A motor's optical encoder runs in its own small bearings. This part joins the motor's shaft to those bearings and to the glass disc. Distances run rearward from the shaft's end face.
- Shaft: a 1:10 tapered socket, 9 mm across at the end face and 11 mm deep, with an M4 thread beyond it. The joint must be free of play and come apart from the rear.
- Bearings: two of 10 × 19 × 5 mm, at 7.2 and 13.7 mm, bonded on. A spring between their outer rings pushes them apart with 15 N; hold both inner rings against it.
- Disc: bore 10 mm, 1.1 mm thick, front face at 21.2 mm. It is centred under a camera before its glue sets. Its distance from the rear bearing's stop decides the reading gap, so hold that stop within 0.025 mm either way.
- Encoder body: it holds the outer rings and stands still. Behind them it is open 17 mm across from 18.7 to 19.7 mm, then has a well 20 mm across to 20.5 mm, and is wider beyond. The hub must turn clear of it.
- Up to 3,000 rpm at about 95 °C. 20,000 a year.

Everything here is round and must run true, so the hub is turned from 303 stainless bar. Taper, journal and bore are cut in one chucking. The disc's seat follows in a collet that grips the journal.

The taper reaches 10 mm into the socket and stops 1 mm short of its floor, so the cone seats first. A 5 mm bore passes an M4 screw that draws it in. The rear end of the bore is threaded M6 for 8 mm: a screw there, with a rod ahead of it, pushes the hub off again.

The journal is 9.975 mm, which leaves room for retaining compound in the bearings. A collar at 18.7 mm stops the rear inner ring, and a circlip groove holds the front one against the spring.

The disc lies on an 18 mm flange. Its spigot is 9.9 mm, so the disc has 0.1 mm of play to be centred in.

The model, in CadQuery:

```python
"""Encoder hub, built along Z, rearward; z = 0 lies 6.7 mm behind the shaft's end face."""

import cadquery as cq

COVER_X = 141
SHAFT_END_X = 143
SPIGOT_L = 4
ENCODER_BEARING = (10, 19, 5)
HUB_CLIP = (9.6, 1.1, 1)
ENCODER_SPRING = (1.5, 0.2, (15.4, 18.6), 3)
BOND_PLAY = 0.025
TETHER_T = 0.4
TETHER_RISE = 4.3
TETHER_X = COVER_X + SPIGOT_L
ENCODER_X = TETHER_X + TETHER_RISE + TETHER_T
BEARING_STOP_Z = 12
WELL_Z = 13
DISC_BORE = 10
DISC_Z = 14.5
HUB_END_Z = 16.6
HUB_FLANGE_D = 18
DISC_PLAY = 0.1
BEARING_ZS = (BEARING_STOP_Z - 2 * ENCODER_BEARING[2] - ENCODER_SPRING[0], BEARING_STOP_Z - ENCODER_BEARING[2])
HUB_BORE, JACK_THREAD = 5, 8  # an M6 screw and a rod push the hub out of its taper
TAPER_D = 9
TAPER_L = 10
TAPER = 0.1


TAPER_Z = SHAFT_END_X - ENCODER_X
HUB_FRONT = [((TAPER_D - TAPER * TAPER_L) / 2, TAPER_Z - TAPER_L), ((TAPER_D + TAPER * 3) / 2, TAPER_Z + 3),
             ((ENCODER_BEARING[0] - BOND_PLAY) / 2, TAPER_Z + 4), ((ENCODER_BEARING[0] - BOND_PLAY) / 2, BEARING_STOP_Z),
             (6.2, BEARING_STOP_Z), (6.2, WELL_Z + 0.4), (HUB_FLANGE_D / 2, WELL_Z + 0.4), (HUB_FLANGE_D / 2, DISC_Z)]
HUB_REAR = [((DISC_BORE - DISC_PLAY) / 2, DISC_Z), ((DISC_BORE - DISC_PLAY) / 2, HUB_END_Z - 0.3),
            ((DISC_BORE - DISC_PLAY) / 2 - 0.3, HUB_END_Z)]


def groove(d, other_d, z, width):
    """A ring between two diameters, from z on."""
    return cq.Workplane("XY", origin=(0, 0, z)).circle(other_d / 2).circle(d / 2).extrude(width)


hub = (
    cq.Workplane("XZ")
    .polyline([(HUB_BORE / 2, HUB_FRONT[0][1]), *HUB_FRONT, *HUB_REAR, (HUB_BORE / 2, HUB_END_Z)])
    .close()
    .revolve(360, (0, 0), (0, 1))
    .cut(cq.Workplane("XY", origin=(0, 0, HUB_END_Z)).circle(6 / 2).extrude(-JACK_THREAD))
    .cut(groove(HUB_CLIP[0], HUB_FLANGE_D, BEARING_ZS[0], -HUB_CLIP[1]))
)

result = hub
```
